The outermost points of a small research aircraft are the corners of its rotor guard, and they meet walls first. This is the upper half of the clamp at a corner.

- Datum: where the tubes' axes meet, x pointing outward.
- A 6 mm arm tube comes in along -x and ends about 3.5 mm from the datum.
- Two 2.5 mm guard bars leave at 135° and -135°, starting 9 mm from the datum.
- The lower half is tapped M2.5 at (-12.5, ±5.8). The screws are 10 mm long, with button heads 4.7 mm wide and 1.4 mm high, and must reach 5.5 mm below the tubes' plane.
- No screw head may catch on a wall or a hand.
- The laden aircraft weighs 2.3 kg. In a hard knock the tubes should pull out, not split.
- 18 a year in grey, and six more in red to mark the heading.

This piece takes knocks, so I choose PA6, which is tough and light, and mill it in two set-ups. Both colours are the same shape.

The outline is a triangle round the three tubes with a 6.5 mm margin, so no tube end is exposed outward. The top stands 7.5 mm above the tubes' plane, and its edge is rounded to 4 mm so that it slides along a wall.

The screws must seat 4.5 mm above the plane to reach 5.5 mm below it. Counterbores 5.5 mm wide and 3 mm deep provide that, and sink the 1.4 mm heads well under the surface. The holes are 2.7 mm for clearance.

The tubes lie in plain half-round grooves, and the lower face stands 0.3 mm off their plane. The screws therefore squeeze the tubes, which can still pull out under a hard knock.

CAD program (build123d, mm):

```python
"""Corner top."""

from build123d import *

BRANCH = 135  # angle at which the guard bars leave, from the x axis
M2_5_CLEAR = 2.7
TUBE_D, GUARD_D = 6, 2.5
GUARD_SEAT = 9
CORNER_SEAT = 3
SPLIT = 0.3  # from the tubes' plane to each half
CORNER_PLAN, CORNER_RIM = [(0, 0), (-12, 8), (-12, -8)], 6.5
CORNER_TOP, CORNER_ROUND = 7.5, 4
CORNER_SCREWS, CORNER_SEAT_D, CORNER_SEAT_DEPTH = [(-12.5, 5.8), (-12.5, -5.8)], 5.5, 3
GROOVE_RUN = 32  # grooves run out past the rim


def groove(d, angle, start):
    """The room for a tube that leaves a fitting at that angle. Its round end is the tube's stop."""
    with BuildPart() as room:
        with BuildSketch():
            with Locations(((start + GROOVE_RUN) / 2, 0)):
                SlotCenterToCenter(GROOVE_RUN - start, d)
            split(bisect_by=Plane.XZ)
        revolve(axis=Axis.X)
    return room.part.rotate(Axis.X, 90).rotate(Axis.Z, angle)


CORNER_GROOVES = [(TUBE_D, 180, CORNER_SEAT), (GUARD_D, BRANCH, GUARD_SEAT), (GUARD_D, -BRANCH, GUARD_SEAT)]


def rounded_plan(points, rim, waist=0):
    with BuildSketch() as plan:
        Polygon(*points, align=None)
        offset(amount=rim)
        if waist:
            fillet(plan.vertices().sort_by_distance((0, 0, 0))[:2], waist)
    return plan.sketch


def fitting_half(plan, top, edge, grooves, screws, hole):
    """Half of a split fitting, above the tubes' plane. A bottom half is turned over in the frame."""
    with BuildPart() as half:
        with BuildSketch(Plane.XY.offset(SPLIT)):
            add(plan)
        extrude(amount=top - SPLIT)
        fillet(half.edges().group_by(Axis.Z)[-1], edge)
        add([groove(*g) for g in grooves], mode=Mode.SUBTRACT)
        with Locations(*screws):
            Hole(hole / 2)
    return half.part


def corner_half(hole):
    """Joins two guard bars to an arm's tip."""
    return fitting_half(rounded_plan(CORNER_PLAN, CORNER_RIM), CORNER_TOP, CORNER_ROUND, CORNER_GROOVES, CORNER_SCREWS, hole)


with BuildPart() as top:
    add(corner_half(M2_5_CLEAR))
    with Locations(*[(x, y, CORNER_TOP) for x, y in CORNER_SCREWS]):
        Hole(CORNER_SEAT_D / 2, CORNER_SEAT_DEPTH)

result = top.part
```
